We need 4,000 of these a year: the housing that carries one end of a scrubbing roller on the brush deck.

Datum is the outer face of the steel side plate, outward positive. The plate has a 40.2 mm hole and four M4 threads on a 50 mm circle. The roller's hollow core, 46 mm in bore, surrounds the housing on the inside and has its floor at -35.5. The 12 mm shaft runs in two sealed bearings, 12 × 28 × 8, with a lip seal, 16 × 28 × 7, toward the roller. A belt pulley, 56.5 mm across, turns with its inner face at +5.6.

The belt pulls up to 300 N at +13.5, and the floor pushes with 60 N at -49. Speed is up to 630 rpm, in dirty water and grit.

The belt pulls outside the plate, so the two bearings need distance between them. I use the depth of the roller's core: the housing reaches in to -34, and the bearing centres lie 22 mm apart. The belt's 300 N then loads the outer bearing with 300 × (1 + 14.5 / 22) = 500 N.

It is turned in 6061-T6 in two set-ups, drilled and anodised. The body is 40 mm in diameter, with 6 mm of wall round the bearings and 3 mm of air to the turning core. Both seats are 27.98 mm for a press fit. A land of 24 mm bore between them gives each bearing its shoulder. The inner seat runs on to the end, so the lip seal sits in the same bore, ahead of its bearing.

The flange is only 3 mm thick. With button heads of 2.2 mm on it, 0.4 mm is left to the pulley.

CAD program (CadQuery, mm):

```python
"""Bearing housing. On the cheek's outer face; it reaches into the roller's core."""

import cadquery as cq

BEARING_GRIP = 0.02
HOUSING_D, HOUSING_PCD, HOUSING_Z, ROLLER_BEARING, LIP_SEAL = 40, 50, (-34, 3), (12, 28, 8, 17.1), (16, 7)  # 6001-2RS behind a seal 16 x 28 x 7
BEARING_Z = HOUSING_Z[0] + LIP_SEAL[1]

CLEAR = {3: 3.4, 4: 4.5, 5: 5.5, 6: 6.6, 8: 9}

(low, high), r, seat, wide = HOUSING_Z, HOUSING_D / 2, ROLLER_BEARING[1] / 2 - BEARING_GRIP / 2, ROLLER_BEARING[2]
flange = HOUSING_PCD / 2 + 4.7
housing = (
    cq.Workplane("XZ")
    .polyline([(seat + 0.4, low), (r - 1, low), (r, low + 1), (r, 0), (flange, 0), (flange, high - 0.4), (flange - 0.4, high), (seat + 0.4, high), (seat, high - 0.4),
               (seat, high - wide), (seat - 2, high - wide), (seat - 2, BEARING_Z + wide), (seat, BEARING_Z + wide), (seat, low + 0.4)])
    .close()
    .revolve(360, (0, 0, 0), (0, 1, 0))
    .faces(">Z")
    .workplane(origin=(0, 0, 0))
    .polarArray(HOUSING_PCD / 2, 45, 360, 4)
    .hole(CLEAR[4])
)

result = housing
```
